The upper arm of a robot hangs between two cheeks. On one side a ball bearing supports it, and this part joins that bearing to the cheek while cables pass through the middle. Distances run outward from the arm's mid-plane.

The bearing, 110 bore, lies from 53 to 69. A reducer on the other side locates the arm endways, so this part mustn't. The iron cheek has a 142 bore from 72 to 86, and an outer face at 86 with six M5 on a 157 circle. A plastic cable liner presses into a 100 mm bore from the inner end and snaps behind a ledge at 73. Radial load reaches 7.5 kN. The joint may run 30 K warm. Fitters must get the part out again over the cable plug. One per arm, 1,000 a year.

It is a ring with several diameters that must run true to each other, so it is turned, with journal, pilot and flange face in one chucking. 6061-T6 is ample: 7.5 kN on a 110 × 16 seat is 4.3 MPa.

The journal is 109.94, 0.06 under the bearing, with its tolerance below that. Aluminium outgrows the steel ring by 0.038 in 30 K (110 × 11.6 millionths × 30), so on a journal of 109.96 a ring of full size can just slide. But a bearing's bore may be 0.02 under size, and when warm that journal grips such a ring by 0.018 and holds the arm endways. The two together take 0.058, so on 109.94 this ring slides too. The shoulder stands at 69.5, half a millimetre off the bearing, so the reducer alone locates the arm.

A 141.9 pilot centres the sleeve in the cheek, and a 170 flange, 8 mm thick, takes the six M5. Between them lie two tapped M5 holes. Two of the fixing screws, turned into these, push the sleeve out. Inside, the 100 bore steps to 102 at the ledge and then flares to 128, so that the cables bend over no edge.

The model, in OpenSCAD:

```openscad
// J2 sleeve.

$fn = 96;

WIDE_SLIP = 0.1;  // a pilot is this much under a bore that is too wide for the boring head
FLOAT = 0.5;  // a support bearing stands this far off its journal's shoulder, since the reducer locates the link
SLEEVE_FIT = 0.06;  // an aluminium sleeve is at least this much under an inner ring that stands still to its load; 30 K of warmth takes 0.038 of it, and a ring at its smallest 0.02
CLEARANCE = 5.5;  // for an M5 screw

FORK_GAP = 72;
HUB_FACE = 69;

bearing_bore = 110;
width = 16;  // of the bearing
bore = 100;
pilot = 142;
flange = 170;
bolt_circle = 157;
seat = 86;  // z of the flange's seat

SLEEVE_FLANGE = 8;
SLEEVE_SCREW = 5;
SLEEVE_LEDGE = FORK_GAP + 1;

// z runs outward from the middle of the joint.
journal = bearing_bore - SLEEVE_FIT;
start = HUB_FACE - width - 1;
shoulder = HUB_FACE + FLOAT;
end = seat + SLEEVE_FLANGE;
eps = 0.5;

// Both lists run from the bottom to the top as [diameter, z].
outside = [
    [journal - 1.6, start],
    [journal, start + 0.8],
    [journal, shoulder],
    [journal + 7, shoulder],
    [journal + 7, FORK_GAP],
    [pilot - 1.6, FORK_GAP],
    [pilot - WIDE_SLIP, FORK_GAP + 0.8],
    [pilot - WIDE_SLIP, seat],
    [flange, seat],
    [flange, end - 0.5],
    [flange - 1, end]
];
inside = [
    [bore + 3, start],
    [bore, start + 1.5],
    [bore, SLEEVE_LEDGE],
    [bore + 2, SLEEVE_LEDGE],
    [pilot - 14, end]
];

function reversed(list) = [for (i = [len(list) - 1 : -1 : 0]) list[i]];

// Revolves a half section [diameter, z] about z.
module turned(profile) {
    rotate_extrude($fn = 360)
        polygon([for (p = profile) [p[0] / 2, p[1]]]);
}

// Holes through the flange, spread evenly on a bolt circle.
module ring(pcd, count, d, start_angle = 0) {
    for (k = [0 : count - 1])
        rotate([0, 0, start_angle + 360 * k / count])
            translate([pcd / 2, 0, seat - eps])
                cylinder(d = d, h = SLEEVE_FLANGE + 2 * eps);
}

difference() {
    turned(concat(outside, reversed(inside)));
    ring(bolt_circle, 6, CLEARANCE, 30);
    ring(bolt_circle, 2, SLEEVE_SCREW);  // two of its screws push it out by these
}
```
